Design the lower half of an extractor's fan housing. It leads air and chips from the hose past the impeller to the sack. Datum: the parting plane at mid-housing, x towards the sack, in mm.

- Upper half: slot-shaped rim, end centres x ±205, radius 213. M5 holes at y ±205 for x ±205, −122, 8 and 105, and at radius 205, ±18° and ±54° round each end. Groove at radius 194, 3.4 wide, 5.5 deep, 12° flanks.
- Its chamber walls: radius 202 about (−212, 28), radius 215 about (230, 0), joined by a duct wall at y −85.
- Impeller: 260 diameter at x −170, reaching 39 down, where its blades begin at radius 68.
- Hose: 100 bore, from below, same axis.
- Sack band: radius 152.3, 20 wide, at x 205, 86 down.
- Panels bear 4.5 down, under the rim.
- Handle: 180 N up at its grip, 56 further out than the sack end's ±18° holes that hold it.

Pressure 1.2 kPa. Openings up to 30 mm need 120 mm of reach to the blades. 4,000 a year.

Scroll, duct, sack collar and inlet would be many pieces in sheet metal. One injection moulding in polypropylene holds them all, and 4,000 a year pays for the mould. The wall is 3 mm, with 1 degree of draft on the main walls.

A wedge tongue, 5 mm high, enters the upper half's groove. The screws draw its flanks tight, so there is no gasket.

The sack slides up a 50 mm collar to a shoulder. A 0.9 mm bead just below the band stops the band from slipping off. The bead needs slides in the mould.

The inlet spigot is 95 mm long, with a grid of 28 mm squares in its mouth. Chips pass, and the way round the spigot's inner edge to the nearest blade is 121 mm. A finer grid would blind with shavings.

The sack collar's mouth has a grid of 28 mm squares too. Without it, once the sack is off, a hand could go through the 298 mm mouth and the duct to the running blades, only some 190 mm away. For the grid that is enough, as its squares need 120 mm. Its bars are 15 mm deep, against 8 mm in the inlet, because they span three times as far. Chips only fall through it, with no suction to pull them, so it must be tried with long shavings before the mould is cut.

The filter's collar, on the upper half, opens on the same chamber. With the filter off, a hand could reach the blades from there as well, so a grid of 28 mm squares in that mouth is asked of the upper half's designer.

Four gussets, 40 mm deep, flank the handle's screws and carry the lift from the rim into the wall.

The model, in CadQuery:

```python
"""Lower shell."""

from math import cos, radians, sin, tan
import cadquery as cq

RIM_Z, RIM_R, RIM_T = 765, 213, 4.5
END_X, BODY_R, HALF, WALL, DRAFT = 205, 193, 54, 3, 1
FAN_X = -170
SCROLL_AT, SCROLL_R = (-212, 28), 202  # wall of the fan chamber
SWIRL_AT, SWIRL_R = (230, 0), 215  # wall of the chamber above the sack
DUCT_Y, RECESS_Y, DIVIDER_X = -85, 100, (-80, 113)  # inner wall of the duct, far end of the recess, and where the chambers' walls meet the side squarely
TONGUE_R, TONGUE_W, TONGUE_H, TONGUE_TAPER = 194, 3.4, 5, 12  # the seam has no gasket: the rim screws draw a wedge tight into its groove
COLLAR_H, COLLAR_DRAFT, SACK_STOP = 50, 0.6, 12
BEAD_H = 0.9
BEAD_W = 4.8
LOWER_BEAD = 45.5
INLET_D, INLET_H = 100, 95  # spigot for a 100 mm hose
GUARD_PITCH, GUARD_T, GUARD_H = 31, 3, 8  # ISO 13857: square openings under 30, and 120 from the blades
SACK_BARS, SACK_GUARD_H = 9, 15  # the sack collar's grid: bars each way, deeper for their longer span
SCREW_R, RIM_HOLE, PANEL_SCREWS, STRIP_SCREWS, END_SCREWS = 205, 5.8, (-122, 8), (105, END_X), (-54, -18, 18, 54)
GUSSETS, GUSSET_H = (-23, -13.5, 13.5, 23), 45  # under the rim, they take the handle's leverage
FILM = 0.3
BAND_R = 152.3
BAND_W = 20
LOWER_CLAMP = (RIM_Z - HALF - 32, -25)
HOSE_ON = 35
LOWER_COLLAR = BAND_R - 0.5 * FILM


def lean(height, angle=DRAFT):
    return height * tan(radians(angle))


def polar(r, angle, x=0):
    return (x + r * cos(radians(angle)), r * sin(radians(angle)))


def turned(*points):
    """A round body about z from its half section (radius, z)."""
    return cq.Workplane("XZ").polyline(points).close().revolve(360, (0, 0, 0), (0, 1, 0))


def post(r, z0, z1, angle=DRAFT):
    """A drafted pin or boss: radius r at z0, narrower at z1."""
    return turned((0, z0), (r, z0), (r - lean(abs(z1 - z0), angle), z1), (0, z1))


def bead(r, z):
    """The points of a bead at z on a half section of radius r, going up."""
    return [(r, z - BEAD_W / 2), (r + BEAD_H, z - BEAD_W / 6), (r + BEAD_H, z + BEAD_W / 6), (r, z + BEAD_W / 2)]


def collar(root, bead_z):
    """A drafted, beaded neck on the shell's deck."""
    return turned((0, HALF), (root, HALF), *bead(root - lean(bead_z, COLLAR_DRAFT), HALF + bead_z), (root - lean(COLLAR_H, COLLAR_DRAFT), HALF + COLLAR_H), (0, HALF + COLLAR_H))


RIM_HOLES = [(x, s * SCREW_R) for x in (-END_X, *PANEL_SCREWS, *STRIP_SCREWS) for s in (-1, 1)] + [polar(s * SCREW_R, a, s * END_X) for s in (-1, 1) for a in END_SCREWS]


def divider(inset, y0, y1):
    """The plan of what parts the two chambers, between y0 and y1."""
    return (
        cq.Sketch()
        .push([(sum(DIVIDER_X) / 2, (y0 + y1) / 2)])
        .rect(DIVIDER_X[1] - DIVIDER_X[0] - 2 * inset, y1 - y0)
        .reset()
        .push([SCROLL_AT])
        .circle(SCROLL_R + inset, mode="s")
        .reset()
        .push([SWIRL_AT])
        .circle(SWIRL_R + inset, mode="s")
        .reset()
        .clean()
    )


def slot(r, height, taper=DRAFT):
    """A drafted block with round ends of radius r, rising from the parting."""
    return cq.Workplane("XY").slot2D(2 * END_X + 2 * r, 2 * r).extrude(height, taper=taper)


# body and rim
shell = slot(BODY_R, HALF).faces(">Z").edges().fillet(4.5)
shell = shell.union(slot(RIM_R, RIM_T))

# scroll, duct and swirl chamber
room = (
    cq.Sketch()
    .slot(2 * END_X, 2 * (BODY_R - WALL))
    .face(divider(0, DUCT_Y, BODY_R), mode="s")
    .vertices(cq.selectors.BoxSelector((DIVIDER_X[0], DUCT_Y - 1, -1), (DIVIDER_X[1], DUCT_Y + 1, 1)))
    .fillet(6)
    .reset()
    .vertices(cq.selectors.BoxSelector((DIVIDER_X[0] - 1, RECESS_Y, -1), (DIVIDER_X[1] + 1, BODY_R, 1)))
    .fillet(2.5)
    .reset()
)
shell = shell.cut(cq.Workplane("XY").placeSketch(room).extrude(HALF - WALL, taper=DRAFT))

# under the deck, behind the recess
hollow = divider(2, RECESS_Y + 2, BODY_R - WALL).vertices().fillet(1.6).reset()
shell = shell.cut(cq.Workplane("XY").placeSketch(hollow).extrude(HALF - WALL, taper=DRAFT))

# recess in the deck
inset = WALL - lean(HALF)
recess = divider(inset, DUCT_Y + inset, RECESS_Y).vertices(">Y or <Y").fillet(2.2).reset()
shell = shell.cut(cq.Workplane("XY", origin=(0, 0, HALF)).placeSketch(recess).extrude(WALL - HALF, taper=DRAFT))

# collar
collar_root = LOWER_COLLAR + lean(RIM_Z - LOWER_CLAMP[0] - BAND_W / 2 - HALF, COLLAR_DRAFT)
shell = shell.union(collar(collar_root, LOWER_BEAD).translate((END_X, 0, 0)))
shell = shell.cut(post(collar_root - WALL, HALF - WALL, HALF + COLLAR_H, COLLAR_DRAFT).translate((END_X, 0, 0)))

# rim screws
shell = shell.cut(cq.Workplane("XY").pushPoints(RIM_HOLES).circle(RIM_HOLE / 2).extrude(RIM_T))

gusset = (
    cq.Workplane("XY", origin=(BODY_R - 2, 0, RIM_T))
    .rect(RIM_R - BODY_R, 2.6, centered=(False, True))
    .workplane(offset=GUSSET_H - RIM_T)
    .rect(1.6, 1.7, centered=(False, True))
    .loft()
)
for angle in GUSSETS:
    shell = shell.union(gusset.rotate((0, 0, 0), (0, 0, 1), angle).translate((END_X, 0, 0)))

# the sack is pushed up to a shoulder
shoulder = turned((BAND_R - 1, HALF), (BAND_R + BEAD_H, HALF), (BAND_R + BEAD_H - lean(SACK_STOP), HALF + SACK_STOP), (BAND_R - 1, HALF + SACK_STOP))
shell = shell.union(shoulder.translate((END_X, 0, 0)))

# inlet
root = INLET_D / 2 + lean(INLET_H - HOSE_ON)
shell = shell.union(post(root, HALF, HALF + INLET_H).translate((FAN_X, 0, 0)))
shell = shell.cut(post(root - WALL, HALF - WALL, HALF + INLET_H).translate((FAN_X, 0, 0)))

# a coarse grid in the inlet's mouth
bars = (
    cq.Workplane("XY", origin=(0, 0, HALF + INLET_H))
    .rarray(GUARD_PITCH, 1, 2, 1)
    .rect(GUARD_T, INLET_D)
    .extrude(-GUARD_H, taper=DRAFT)
)
guard = bars.union(bars.rotate((0, 0, 0), (0, 0, 1), 90)).intersect(
    cq.Workplane("XY").circle(INLET_D / 2 - 2).extrude(HALF + INLET_H)
)
shell = shell.union(guard.translate((FAN_X, 0, 0)))

# a grid of the same squares in the sack collar's mouth
bars = (
    cq.Workplane("XY", origin=(0, 0, HALF + COLLAR_H))
    .rarray(GUARD_PITCH, 1, SACK_BARS, 1)
    .rect(GUARD_T, 2 * collar_root)
    .extrude(-SACK_GUARD_H, taper=DRAFT)
)
guard = bars.union(bars.rotate((0, 0, 0), (0, 0, 1), 90)).intersect(
    cq.Workplane("XY").circle(collar_root - 2).extrude(HALF + COLLAR_H)
)
shell = shell.union(guard.translate((END_X, 0, 0)))

# the lower shell hangs from the parting, its tongue stands up
tongue = slot(TONGUE_R + TONGUE_W / 2, TONGUE_H, TONGUE_TAPER).cut(
    slot(TONGUE_R - TONGUE_W / 2, TONGUE_H, -TONGUE_TAPER)
)
shell = shell.mirror("XY").union(tongue)

result = shell
```
